Upper end stop on the hollow quill of a robot; 1,200 a year.

- Quill: 16 mm outside, 11 mm bore, which must stay open at the top. Three radial holes of 2.6 mm, 120° apart, lie 8.5 mm below its end.
- At the bottom of the stroke the collar lands on a steel washer, 35 × 18 mm, flush with a plastic cover. The washer rests on foam and is pushed in about 4.5 mm, with up to 2 kN.
- Round the washer is a felt wiper of 34.6 mm bore, 0.3 mm proud of the cover, which the collar must not crush.
- The cover comes off over the collar through a 40 mm hole.
- It is in plain sight and within reach of hands.

The blow pushes the collar up the quill, so friction alone is a poor hold. Three M4 set screws with 2.5 mm dog points stand in the quill's holes. In shear they see 2,000 / (3 × 4.9) = 136 MPa, which is modest for hardened screws.

The body is 35 mm across. It hides 10 mm screws below its surface and passes the 40 mm hole. Its lower 5.5 mm is only 23 mm across. With the washer pushed in 4.5 mm, the wide part still stays 1 mm above the cover and 0.7 mm above the felt.

A 3.5 mm web at the top, with an 11 mm hole, rests on the quill's end. It sets the height, so the screws find their holes, and leaves the bore open. The upper edge has an 11 mm radius for hands.

It is turned from 6061-T6 bar, tapped in a jig and anodised.

CAD program (CadQuery, mm):

```python
"""Top collar; z = 0 is the face that lands on the washer, and the quill ends at z = 20.5, under the web."""

import cadquery as cq

LEAD_IN = 0.5
QUILL_D = 16
QUILL_BORE = 11
COLLAR_D = 35
TOP_COLLAR_H = 24
TOP_STEP_D = 23
TOP_STEP_H = 5.5
TOP_DOME = 11
TOP_WEB = 3.5
TOP_SCREW_Z = 12
TOP_SCREW_ANGLES = (85, 205, 325)


def top_collar_contour():
    """Half the section of the collar, as (r, z)."""
    web = TOP_COLLAR_H - TOP_WEB
    outside = [
        (TOP_STEP_D / 2 - LEAD_IN, 0),
        (TOP_STEP_D / 2, LEAD_IN),
        (TOP_STEP_D / 2, TOP_STEP_H),
        (COLLAR_D / 2 - LEAD_IN, TOP_STEP_H),
        (COLLAR_D / 2, TOP_STEP_H + LEAD_IN),
        (COLLAR_D / 2, TOP_COLLAR_H),
    ]
    bore = [
        (QUILL_D / 2 + LEAD_IN, 0),
        (QUILL_D / 2, LEAD_IN),
        (QUILL_D / 2, web),
        (QUILL_BORE / 2, web),
        (QUILL_BORE / 2, TOP_COLLAR_H),
    ]
    return outside + bore[::-1]


collar = (
    cq.Workplane("XZ")
    .polyline(top_collar_contour())
    .close()
    .revolve(360, (0, 0, 0), (0, 1, 0))
    .edges(">Z")
    .edges(cq.selectors.RadiusNthSelector(-1))
    .fillet(TOP_DOME)
)

screw = cq.Workplane("YZ", origin=(0, 0, TOP_SCREW_Z)).circle(4 / 2).extrude(COLLAR_D)
for angle in TOP_SCREW_ANGLES:
    collar = collar.cut(screw.rotate((0, 0, 0), (0, 0, 1), angle))

result = collar
```
